Design the fine focus knob of a microscope, one for each end of a common shaft. A turn lifts the objectives 0.505 mm, and the user must set 2 µm by fingertip.

Sizes in mm, outward from the face of the coarse knob behind it, up to 62 across:

- Sprung washer, 7 across, pressing at 1.6 with 8 N.
- Steel shaft, 2.98, with a flat 1.1 from its axis, from 0.6 to its end at 13.3.
- Its last 6 are threaded M3, for a lock nut 5.5 across flats and 4 high that bears at 9.
- A bought push-in plug for 19 mm holes, 2.6 deep, hides nut and shaft.

The coarse knob turns separately and must stay within reach. If it is forced with 2 N m while this one is held, the 89.6:1 gears bring 22 N mm here. Hands and 70% ethanol touch it daily. Make 6,000 a year.

Fine setting depends on rim movement. At 39 mm across, 2 µm is π × 39 × 2 / 505 = 0.49 mm at the fingertip, which can be felt. The coarse knob still stands out 11 mm all round.

The part is moulded in ABS, which stands the ethanol. It is cored from behind, so rim, face, well and floor are all 2.1 to 2.5 mm thick and do not sink. Thirty-six shallow grooves give grip; they run out through the front face, so the mould pulls straight off.

A D-shaped hole follows the shaft's flat and takes the 22 N mm, so the knob does not depend on the nut's friction. Its hub is 7 mm across, to match the sprung washer. The nut bears on the floor of a well, whose mouth is 19 mm wide and 3 mm deep for the plug.

The rim starts 0.6 mm off the coarse knob, so the two do not rub.

CAD program (FreeCAD, mm):

```python
"""Fine knob. z runs outward from the back of its rim, which lies 0.6 mm off the face of the coarse knob.

FINE_START and FINE_END are counted from the middle of the microscope, FINE_NUT_Z from the back of the rim.
"""

import FreeCAD as App
import Part
from FreeCAD import Vector
from math import radians, sin, tan

Z = Vector(0, 0, 1)
FINE_START = 93.6
FINE_END = 108.7
FINE_D = 2.98
FINE_FLAT = 1.1
FINE_NUT_Z = 8.4


def outline(points):
    """A face through points in the XZ plane. (x, z, r) is a rounded corner."""
    corners = [Vector(p[0], 0, p[1]) for p in points]
    bends = []
    for i, p in enumerate(points):
        corner = corners[i]
        if len(p) == 2:
            bends.append([corner])
            continue
        r = p[2]
        back = (corners[i - 1] - corner).normalize()
        ahead = (corners[(i + 1) % len(corners)] - corner).normalize()
        half = back.getAngle(ahead) / 2
        start = corner + back * (r / tan(half))
        middle = corner + (back + ahead).normalize() * (r / sin(half) - r)
        end = corner + ahead * (r / tan(half))
        bends.append([start, middle, end])
    edges = []
    for a, b in zip(bends, bends[1:] + bends[:1]):
        if len(a) == 3:
            edges.append(Part.Arc(*a).toShape())
        edges.append(Part.LineSegment(a[-1], b[0]).toShape())
    return Part.Face(Part.Wire(edges))


def brick(xs, ys, zs):
    return Part.makeBox(xs[1] - xs[0], ys[1] - ys[0], zs[1] - zs[0], Vector(xs[0], ys[0], zs[0]))


def post(at, along, d, length, draft=1.0):
    """A boss of diameter d at its tip, which grows toward its root."""
    return Part.makeCone(d / 2, d / 2 + length * tan(radians(draft)), length, at, along)


def flutes(count, r, width, low, high, slope):
    """Grip grooves that run out through the knob's face."""
    groove = Part.makeCone(width / 2, width / 2 + 0.15, high - low, Vector(r, 0, low), Vector(-slope, 0, 1))
    return [groove.rotated(Vector(0, 0, 0), Z, i * 360 / count) for i in range(count)]


length = FINE_END - FINE_START
profile = outline([(0, 1), (3.5, 1), (3.6, FINE_NUT_Z - 2.2, 0.8), (11.4, FINE_NUT_Z - 2.2, 1), (11.6, length - 2.5, 0.8), (16.8, length - 2.5, 1), (17.4, 0), (19.5, 0), (18.8, length, 1.5),
                   (9.5, length), (9.5, length - 3), (9.3, length - 3), (9.2, FINE_NUT_Z), (0, FINE_NUT_Z)])
part = profile.revolve(Vector(0, 0, 0), Z, 360)
part = part.cut(flutes(36, 19.7, 1.3, 3, length + 1, 0.046))
bore = post(Vector(0, 0, FINE_NUT_Z), Vector(0, 0, -1), FINE_D + 0.04, FINE_NUT_Z, 0.55)
part = part.cut(bore.common(brick((-2, FINE_FLAT + 0.02), (-2, 2), (0, 12))))

result = part.removeSplitter()
Part.show(result)
```
